- Fixed axle for the idler pulley that returns a palletizer's travel belt.
- It is welded into a 15 mm thick slide plate with a 20 mm bore. The plate's back slides on the beam, so nothing may stand out there.
- Datum: the plate's front face. The belt's middle runs 48 mm in front of it.
- The pulley is 58 mm wide and turns on two 6205 bearings (bore 25, width 15, inner ring 33.6 outside), flush with its faces. A loose spacer parts their inner rings.
- Pulley and bearings must come off toward the front.
- Load: two belt strands at 3,000 N, so 6,000 N across the axle at the belt's middle.
- Indoors, dusty.
- Needed: 60 a year.

The bearings fix the journal at 25 mm, so the stress there chooses the steel. At its root, 29 mm behind the belt's middle, the moment is 6,000 x 29 = 174 N m. That makes 113 MPa, and S355 has a factor of three in hand and welds well. The axle is turned from bar, and zinc-plated together with the plate only after welding, because zinc makes the weld porous and gives off harmful fumes.

Behind the journal a 40 mm collar stands on the plate, welded all round, and brings the stress at its foot down to 46 MPa. The last 2 mm before the bearing are turned down to 32 mm, so the shoulder touches only the inner ring.

A 20 mm spigot centres the axle in the plate. It ends 2 mm below the plate's back, which leaves a recess for the weld.

At the front a circlip groove lies flush with the outer bearing. With the clip off, pulley and bearings slide off together.

The model, in FreeCAD:

```python
"""Travel axle."""

import FreeCAD as App
import Part
from FreeCAD import Vector

CIRCLIP = {20: (19, 1.2, 25), 25: (23.9, 1.2, 31), 35: (33, 1.5, 41)}  # DIN 471 by shaft: groove, thickness, outside
SLIP = 0.02
LEAD_IN = 0.5
BIG_BEARING_BORE = 25
BEAM_W = 360
TRAVEL_BELT_W = 50
TRAVEL_BELT_X = -243
PULLEY_FLANGE_T = 3
PULLEY_PLAY = 1
SLIDE_T = 15
AXLE_COLLAR, AXLE_RING, AXLE_SPIGOT, AXLE_END = 40, 32, 20, 4


def pulley_width(belt_w):
    return belt_w + 2 * (PULLEY_PLAY + PULLEY_FLANGE_T)


def revolved(*points):
    """The solid that is revolved about z, from (diameter, z)."""
    outline = [Vector(d / 2, 0, z) for d, z in points]
    face = Part.Face(Part.makePolygon(outline + outline[:1]))
    return face.revolve(Vector(0, 0, 0), Vector(0, 0, 1), 360)


def stepped(steps):
    """A shaft's outline from its steps (diameter, from, to), with a lead-in at every end that a part goes on from."""
    points = []
    for k, (d, start, end) in enumerate(steps):
        before, after = steps[k - 1][0] if k else 0, steps[k + 1][0] if k + 1 < len(steps) else 0
        points += [(d - 2 * LEAD_IN, start), (d, start + LEAD_IN)] if before < d - 2 else [(d, start)]
        points += [(d, end - LEAD_IN), (d - 2 * LEAD_IN, end)] if after < d - 2 else [(d, end)]
    return points


def shaft(steps):
    return revolved((0, steps[0][1]), *stepped(steps), (0, steps[-1][2]))


def circlip_groove(d, z):
    groove, t, outside = CIRCLIP[d]
    return revolved((groove, z), (outside, z), (outside, z + t + 0.1), (groove, z + t + 0.1))


def make_travel_axle():
    """Its collar stands on z = 0, on the slide."""
    middle, half, journal = -TRAVEL_BELT_X - BEAM_W / 2 - SLIDE_T, pulley_width(TRAVEL_BELT_W) / 2, BIG_BEARING_BORE
    start, end = middle - half, middle + half
    axle = shaft([
        (AXLE_SPIGOT - SLIP, 2 - SLIDE_T, 0),
        (AXLE_COLLAR, 0, start - 2),
        (AXLE_RING, start - 2, start),
        (journal - SLIP, start, end + AXLE_END),
    ])
    return axle.cut(circlip_groove(journal, end))


result = make_travel_axle()
Part.show(result)
```
